This part closes a toy robot's hollow foot from below and carries its rubber pad. Heights are from the table, positions from the foot's centre. The foot has an oval rebate of 52.2 x 69.6 mm that ends at 3.1 mm, and its rim stands at 0.8 mm. Two 2.6 x 12 mm screws with 4.9 mm heads, 5 mm to the inner side and 14 mm before and behind, pass through a 1.3 mm floor whose underside is at 5.2 mm, into bosses that begin at 6.5 mm. The pad is an oval of 48.6 x 66 mm, 1.5 mm thick, with holes at the screws. The 380 g robot may land on one foot from 850 mm; two soles a robot make 100,000 a year.

Left and right feet mirror each other, but the screws lie evenly before and behind the centre. A sole that is symmetrical front to back therefore fits both feet when it is turned half round, and one mould makes all 100,000.

It is a white ABS plate of 51.9 x 69.3 mm, 1.5 mm thick over the pad. A low rim surrounds a recess that keeps the pad's edge from being peeled off. The pad still stands 0.8 mm below the rim, so only rubber touches the table.

Each screw sits in a cup that rises to the foot's floor at 5.2 mm. Its 5.8 mm well clears the head, and its own floor is 1.3 mm thick. The screw thus clamps sole and foot together, with 12 - 2.6 = 9.4 mm of thread in the boss, and the head stays 1.8 mm above the table. A flat of 0.35 mm on one side keeps the gate's stub off the foot.

The model, in CadQuery:

```python
"""Foot sole."""

import math
import cadquery as cq

THIN = 1.5  # the plate and the cups' walls
SHELL_SCREW = dict(d=2.6, long=8, head=4.9, high=2.1, pilot=2.1, hole=3, boss=5.5)
WELL_D = 5.8
FOOT_X = 41
FOOT_Y = -1
FOOT_A = 27.3
FOOT_B = 36
FOOT_RIM_Z = 0.8
FOOT_SCREW_X, FOOT_SCREW_PITCH, FOOT_BOSS_Z, FOOT_FLOOR = 36, 28, 6.5, 1.3
FOOT_SCREWS = [FOOT_Y - FOOT_SCREW_PITCH / 2, FOOT_Y + FOOT_SCREW_PITCH / 2]
SOLE_INSET, SOLE_FLAT, PAD_INSET, PAD_T = 1.35, 0.35, 3, 1.5


def slope(degrees):
    return math.tan(math.radians(degrees))


def peg(tip, root, d, draft):
    """A boss, pin or cored hole: d across at its tip, growing toward its root."""
    way = cq.Vector(*root) - cq.Vector(*tip)
    return cq.Workplane(
        obj=cq.Solid.makeCone(
            d / 2, d / 2 + way.Length * slope(draft), way.Length, cq.Vector(*tip), way
        )
    )


def foot_screws():
    return [(FOOT_SCREW_X - FOOT_X, y - FOOT_Y) for y in FOOT_SCREWS]


cup_top = FOOT_BOSS_Z - FOOT_FLOOR
sole = (
    cq.Workplane("XY", origin=(0, 0, FOOT_RIM_Z))
    .ellipse(FOOT_A - SOLE_INSET, FOOT_B - SOLE_INSET)
    .extrude(PAD_T + THIN - FOOT_RIM_Z)
)
# keeps the gate's stub off the foot
sole = sole.cut(
    cq.Workplane("YZ", origin=(SOLE_INSET + SOLE_FLAT - FOOT_A, 0, 0))
    .rect(2 * FOOT_B, 4 * FOOT_BOSS_Z)
    .extrude(-FOOT_A)
)
sole = sole.cut(
    cq.Workplane("XY")
    .ellipse(FOOT_A - PAD_INSET + 0.3, FOOT_B - PAD_INSET + 0.3)
    .extrude(PAD_T)
)
for x, y in foot_screws():
    sole = sole.union(peg((x, y, cup_top), (x, y, PAD_T + THIN), WELL_D + 2 * THIN, 2))
    sole = sole.cut(peg((x, y, cup_top - FOOT_FLOOR), (x, y, PAD_T), WELL_D, 2))
sole = sole.cut(
    cq.Workplane("XY", origin=(0, 0, PAD_T))
    .pushPoints(foot_screws())
    .circle(SHELL_SCREW["hole"] / 2)
    .extrude(cup_top - PAD_T)
)

result = sole
```
